In the belt drive of a window cleaning robot, this middle gear halves the speed of a 10-tooth acetal pinion and passes the torque to a 20-tooth acetal gear, which halves it again. It turns at 110 rpm on a fixed 3 mm steel pin between two bosses 12 mm apart; from the first boss, the driving pinion reaches to 4.9 mm and the driven gear lies from 4.6 to 11.6 mm, both with their axes 15 mm away, module 1, 25 degree pressure angle, profile shifts +0.12 and -0.12. The driven gear must get 0.49 N m in steady work and 1 N m at a stall, in grease; the yearly need is 200,000.

The small pinion decides the material. The driven gear's 0.49 N m at 10 mm radius is 49 N, on 7 mm of tooth: 49 / (7 x 1 x 0.26) = 27 MPa at the root, and 55 at the stall. I choose PA6-GF30 for that, and it also runs against acetal on both sides rather than against its own kind.

Both ratios are 2:1, so the gear has 20 teeth, 4.2 mm wide, and its pinion 10. Ten teeth at 25 degrees are undercut below a shift of 0.107; the pinion has 0.12, and the roots are fully rounded.

Gear and pinion are one moulding 11.6 mm long, with 0.2 mm of float at each end and a 3.2 mm bore. A ring-shaped recess, 1.8 mm deep, thins the gear's web and takes the gates, so no vestige rubs on the boss.

The model, in CadQuery:

```python
"""Second gear.

z = 0 is the gear's end face, 0.2 mm from the first boss; the pinion points to +z.
OUTPUT_Z and SECOND_Z are the inner faces of the driven gear and of this one, measured from the seam of the drive's housing.
"""

from math import acos, cos, pi, radians, sin, tan
import cadquery as cq

LEAD_IN = 0.4  # chamfer at the mouth of a bore that something is pressed or slid into
PIN_D = 3
MODULE, PRESSURE_ANGLE, BACKLASH, SHIFT = 1, 25, 0.14, 0.12
PINION_TEETH = 10
GEAR_TEETH = 20
OUTPUT_Z = -20.9
OUTPUT_W = 7
SECOND_Z = -25.3
SECOND_W = 4.2
FLOAT = 0.2  # end float of wheels and gears


def turned(profile):
    """A profile of (radius, z) revolved about z."""
    return cq.Workplane("XZ").polyline(profile).close().revolve(360, (0, 0), (0, 1))


def spur(teeth, shift, z0, z1, module=MODULE, angle=PRESSURE_ANGLE):
    """Involute teeth with fully rounded roots, one of them on the x axis."""
    pressure, pitch_r = radians(angle), module * teeth / 2
    base, root, tip = pitch_r * cos(pressure), pitch_r + module * (shift - 1.25), pitch_r + module * (shift + 1)
    half_tooth = (module * (pi / 2 + 2 * shift * tan(pressure)) - BACKLASH / 2) / 2 / pitch_r
    foot = base if base - root < module / 2 else root + 0.45 * module
    middle = (base + tip) / 2

    def point(radius, tooth, side):
        roll = acos(min(base / radius, 1))
        turn = 2 * pi * tooth / teeth + side * (half_tooth + tan(pressure) - pressure - tan(roll) + roll)
        return radius * cos(turn), radius * sin(turn)

    wheel = cq.Workplane("XY", origin=(0, 0, z0)).moveTo(*point(foot, -1, 1))
    for k in range(teeth):
        wheel = wheel.threePointArc(point(root, k - 0.5, 0), point(foot, k, -1))
        if foot < base:
            wheel = wheel.lineTo(*point(base, k, -1))
        wheel = (
            wheel.threePointArc(point(middle, k, -1), point(tip, k, -1))
            .lineTo(*point(tip, k, 1))
            .threePointArc(point(middle, k, 1), point(base, k, 1))
        )
        if foot < base:
            wheel = wheel.lineTo(*point(foot, k, 1))
    return wheel.close().extrude(z1 - z0)


def pin_bore(length):
    r = (PIN_D + 0.2) / 2
    mouth_r = r + LEAD_IN * tan(radians(40))
    return turned([(0, 0), (r, 0), (r, length - LEAD_IN), (mouth_r, length), (0, length)])


length = OUTPUT_Z + OUTPUT_W + FLOAT - SECOND_Z
result = (
    spur(GEAR_TEETH, -SHIFT, 0, SECOND_W)
    .union(spur(PINION_TEETH, SHIFT, SECOND_W, length))
    .cut(turned([(3.2, 0), (6.4, 0), (6.3, SECOND_W / 2 - 0.3), (3.3, SECOND_W / 2 - 0.3)]))
    .cut(pin_bore(length))
)
```
